At each end of a servo motor's stator, the coils' end turns cross in two layers. This part lies between the layers and keeps the phases apart.

- The inner layer reaches out to a radius of 45.9 mm; the outer layer begins at 46.4 mm.
- Both layers lie between 8 and 18 mm from the core's end face.
- The servo drive feeds the phases with 200 V three-phase, in pulses of about 280 V; reflection in a long cable can double these to about 570 V between phases. The wire has its own enamel.
- It goes on after the outer coils and before the inner ones, from the open end, and must stay put until varnish soaks the winding.
- The winding runs at about 100 °C.
- Two to a motor, 12,000 a year.

Only 0.5 mm is free between the layers, so a film does the job: PET, 0.35 mm thick, which insulates well beyond 570 V and stands 100 °C.

It is a plain strip, about 290 mm long, cut on a steel-rule die and rolled to a ring of 46 mm inside radius. An open seam of 0.2 mm lets the strip spring out against the outer coils, which holds it until the varnish sets. The seam must lie midway between two neighbouring outer coils, which leave about 3.5 mm free there; under a coil it would leave two phases with no film between them. A closed ring would need a joint, and a lap would be 0.7 mm thick, more than the gap. The strip is 12 mm wide. Starting 8 mm from the core, it covers the 10 mm of crossing wire and stands 2 mm past the crests.

The model, in OpenSCAD:

```openscad
// Phase separator. A strip that is rolled to a ring.
//
// z = 0 is its edge toward the core, 8 mm from the core's end face; z points away from the core.

$fn = 360;

film_t = 0.35;
// it parts the outer layer of end turns from the inner, and so each phase from those that cross it
separator_r = 46;
separator_w = 12;
separator_seam = 0.2;

eps = 0.01;

module ring(outside, bore, high) {
    linear_extrude(height = high)
        difference() {
            circle(d = outside);
            circle(d = bore);
        }
}

module separator() {
    difference() {
        ring(2 * (separator_r + film_t), 2 * separator_r, separator_w);
        translate([0, -separator_seam / 2, -eps])
            cube([2 * separator_r, separator_seam, separator_w + 2 * eps]);
    }
}

separator();
```
